You have the face of a toy robot's eye module: the shell that frames two square eyes and holds everything behind them.

Datum is the seam with the rear shell, at the module's centre, z forward. The eyes are at x ±24, y 4 mm. Each has a lens 26 mm square and 1.2 mm thick, corners 6.1 mm in radius, with its back at z 9.3. Parts of the same outline fill the space behind it, down to the board. The board's front lies at z 3; its 2.2 mm screws come from behind at (0, 13.5) and (0, -5.5). The rear shell's screws, also 2.2 mm, come at (±28, -17) and (±12, 20.2). Its two lower pin holes, 4.9 mm wide at (±40, -12), go on through the face.

The head leaves 88.2 mm of width and 48.2 mm of height. Each eye should show a 24 mm window in a bold frame about 32 mm square. Lenses must not come out forward. Indoor toy, 50,000 a year.

Everything is loaded from behind, so the shell can be one black ABS moulding, parted at the seam, with no slides. Core and cavity meet at the lens seats.

The shell is 87.8 x 47.8 mm and 7.9 mm deep, with 1.5 mm walls. Two frames, about 32 mm square, rise to 16 mm. Each has a pocket that is 26.3 mm square at its mouth and ends in a lip at z 10.55. The lens stops there with 0.05 mm of play and about 1 mm of overlap on each side, so it can't come out forward. From the lip the window opens from 24 to 25.6 mm, and the lens lies 5.5 mm deep, out of the way of knocks.

Two bosses end at z 3 for the board. Four longer ones reach 1 mm past the seam and centre the rear shell. No screw shows in front.

A raised bridge and shallow grooves dress the face; two pin holes go through its lower corners.

The model, in CadQuery:

```python
"""Eye front."""

import math
import cadquery as cq

U = 8  # hole pitch
DRAFT = 0.6
WALL = 1.5
BEAM_W = 7.4  # beam of the pin-and-beam system
HOLE = 4.9  # pin hole of the pin-and-beam system
SINK, SINK_DEPTH = 6.2, 0.8  # counterbore of the pin-and-beam system
HEAD_Z = 128
SCREW_L = 6.5
PILOT = 1.7
SPIGOT = 1  # a screw boss enters its well in the other half by this much
BOARD_T = 1.6
GROOVE_W, GROOVE_DEPTH = 0.6, 0.25  # moulded panel lines
EYE_W = 87.8
EYE_H = 47.8
EYE_DEPTH = 7.9
EYE_CENTRE = 124
EYE_X, EYE_UP, BEZEL, BEZEL_H, WINDOW, LENS = 24, HEAD_Z - EYE_CENTRE, 32, 16, 24, 26
EYE_BOARD_Z = 3
GUIDE_FOOT = 1.2
GUIDE_T = 1.1
BAFFLE_T = 4
LENS_T = 1.2
EYE_BOARD_SCREWS = [(0, 9.5), (0, -9.5)]
EYE_SCREWS = [(x, y) for s in (1, -1) for x, y in ((28 * s, -17), (12 * s, 20.2))]
EYE_PINS = [(x, y) for x in (40, -40) for y in (-12, 20)]


def turned(profile):
    """A solid of revolution from (radius, height) corners."""
    return cq.Workplane("XZ").polyline(profile).close().revolve(360, (0, 0, 0), (0, 1, 0))


def pillar(d, root, tip):
    """A round boss or core pin that narrows from its root to its tip."""
    lean = abs(tip - root) * math.tan(math.radians(DRAFT))
    return turned([(0, root), (d / 2, root), (d / 2 - lean, tip), (0, tip)])


def block(length, width, root, tip, radius=0.0, draft=DRAFT):
    """A rib, pad or pocket that narrows from its root to its tip."""
    lean = abs(tip - root) * math.tan(math.radians(draft))
    sections = []
    for height, less in ((root, 0), (tip, lean)):
        section = cq.Sketch().rect(length - 2 * less, width - 2 * less)
        if radius:
            section = section.vertices().fillet(radius - less).reset()
        sections.append(section.moved(cq.Location(cq.Vector(0, 0, height))))
    return cq.Workplane("XY").placeSketch(*sections).loft(ruled=True)


def pin_hole(height):
    """Pin hole with a counterbore at each end."""
    floor = height / 2 - SINK_DEPTH
    profile = [(HOLE / 2, floor), (SINK / 2 - 0.02, floor), (SINK / 2, height / 2), (0, height / 2)]
    return turned(profile + [(r, -h) for r, h in reversed(profile)])


def panel_line(length, y, z):
    """A shallow groove along x in a face at height z."""
    return block(length + GROOVE_W, GROOVE_W, z + 0.05, z - GROOVE_DEPTH, 0, 20).translate((0, y, 0))


def screw_boss(root, tip):
    """A boss, and the pilot hole of the tapping screw that enters at its tip."""
    return pillar(5, root, tip), pillar(PILOT + 0.05, tip, tip + math.copysign(SCREW_L - BOARD_T + 0.6, root - tip))


EYES = [(EYE_X, EYE_UP), (-EYE_X, EYE_UP)]
LENS_Z = EYE_BOARD_Z + GUIDE_FOOT + GUIDE_T + BAFFLE_T
FACE_HOLES = [(x, y) for x, y in EYE_PINS if y < 0]

roof, lip = EYE_DEPTH - WALL + 0.2, LENS_Z + LENS_T + 0.05
bezel = [
    block(BEZEL + 0.4, BEZEL + 0.4, roof, BEZEL_H - 1, 9.2, 1.5),
    block(BEZEL - 0.2, BEZEL - 0.2, BEZEL_H - 1, BEZEL_H, 8.9, 40),
]
opening = [
    block(LENS + 0.3, LENS + 0.3, EYE_BOARD_Z, lip, 6.2),
    block(WINDOW + 1.6, WINDOW + 1.6, BEZEL_H, lip, 6.4, 8),
]
bridge = [
    block(2 * EYE_X, BEZEL - 4, roof, EYE_DEPTH + 1.6, 0, 10),
    block(4, U + 1, EYE_DEPTH, EYE_DEPTH + 3, 0, 5),
]
screws = [((x, y, 0), *screw_boss(roof, -SPIGOT)) for x, y in EYE_SCREWS]
screws += [((x, y + EYE_UP, 0), *screw_boss(roof, EYE_BOARD_Z)) for x, y in EYE_BOARD_SCREWS]
lines = [panel_line(2 * U - 1, EYE_UP + y, EYE_DEPTH + 1.6) for y in (4.8, -4.8)]
lines += [
    panel_line(70, -13.5, EYE_DEPTH),
    block(7 * U, 4.5, EYE_DEPTH, EYE_DEPTH - 0.3, 1.5, 30).translate((0, -20, 0)),
]

front = block(EYE_W, EYE_H, 0, EYE_DEPTH, 3).cut(
    block(EYE_W - 2 * WALL, EYE_H - 2 * WALL, 0, EYE_DEPTH - WALL, WALL)
)
for part in bridge:
    front = front.union(part.translate((0, EYE_UP, 0)))
for x, y in FACE_HOLES:
    front = front.union(pillar(BEAM_W + 0.3, roof, 0).translate((x, y, 0)))
for line in lines:
    front = front.cut(line)

for x, y in EYES:
    for part in bezel:
        front = front.union(part.translate((x, y, 0)))
for spot, boss, _ in screws:
    front = front.union(boss.translate(spot))

for x, y in EYES:
    for part in opening:
        front = front.cut(part.translate((x, y, 0)))
for spot, _, pilot in screws:
    front = front.cut(pilot.translate(spot))
for x, y in FACE_HOLES:
    front = front.cut(pin_hole(EYE_DEPTH).translate((x, y, EYE_DEPTH / 2)))

result = front
```
